Water leaves and re-enters the chiller through its rear panel, by one fitting each way. Users push their own hose on and off there for years, and may pull on it.

The panel is 1.2 mm painted steel with a 14.4 mm hole. Behind it a bought brass nut, M14 × 1 and 4 mm thick, clamps the fitting. Outside, the customer's hose has 8 to 9 mm bore and needs a tail 10 mm across. Inside, our silicone hose has 9 mm bore and takes a clip about 6 mm wide. The two fittings sit 60 mm apart, and a spanner must reach each from outside.

Distilled water flows at up to 10 L/min and 0.8 bar, and the narrowest bore allowed is 6 mm. Quantity: 6,000 a year.

Years of hoses being pulled on and off would wear a plastic tail, so this is free-cutting brass. It is turned from hexagonal bar 19.05 mm across flats. The bar gives the spanner faces for nothing; 4 mm of hexagon stay as the flange outside the panel.

Behind the flange is 8 mm of M14 × 1, enough for the painted sheet and the 4 mm nut. A relief 1.1 mm wide at the flange lets the threading tool run out and the flange sit flat.

Both ends have the same tail: 20 mm long, three teeth 10 mm across on a 9.2 mm root. That suits both hoses and leaves room for a clip. Outside, a short cone leads from the hexagon to the tail.

One 7 mm bore runs right through. It clears the 6 mm limit and leaves 1.1 mm of wall at the root. At 10 L/min the water moves at 167 cm³/s / 0.385 cm² = 4.3 m/s.

The model, in build123d:

```python
"""Water barb."""

from build123d import *

TAIL_D, TAIL_BORE, TAIL_L, TOOTH, TOOTH_PITCH = 10, 7, 20, 0.4, 5  # barb for 9 mm hose
HEX, HEX_T, SHOULDER = 19.05, 4, 3
BULKHEAD, BULKHEAD_L, ROOT, RELIEF = 14, 8, 0.7, 1.1  # thread M14 x 1


def revolved(*profile):
    with BuildPart() as body:
        with BuildSketch(Plane.XZ):
            Polygon(*profile, align=None)
        revolve(axis=Axis.Z)
    return body.part


def teeth(z, way=1):
    """The outline of a hose tail from its root at z to its tip."""
    r, points = TAIL_D / 2, [(TAIL_D / 2 - TOOTH, z)]
    for s in range(TOOTH_PITCH, TAIL_L, TOOTH_PITCH):
        points += [(r - TOOTH, z + way * s), (r, z + way * (s + 0.8)), (r, z + way * (s + 1.5))]
    return points + [(r - TOOTH, z + way * TAIL_L)]


def bulkhead_outline():
    """Behind the hexagon: thread and hose tail."""
    r = BULKHEAD / 2
    return [(r - ROOT, 0), (r - ROOT, -RELIEF), (r, -RELIEF), (r, ROOT - BULKHEAD_L), (r - ROOT, -BULKHEAD_L), *teeth(-BULKHEAD_L, -1)]


def barb_outline():
    return [(BULKHEAD / 2, HEX_T), *teeth(HEX_T + SHOULDER)]


with BuildPart() as fitting:
    with BuildSketch():
        RegularPolygon(HEX / 2, 6, major_radius=False)
    extrude(amount=HEX_T)
    for outline in (bulkhead_outline(), barb_outline()):
        add(revolved((0, outline[0][1]), *outline, (0, outline[-1][1])))
    Hole(TAIL_BORE / 2)

result = fitting.part
```
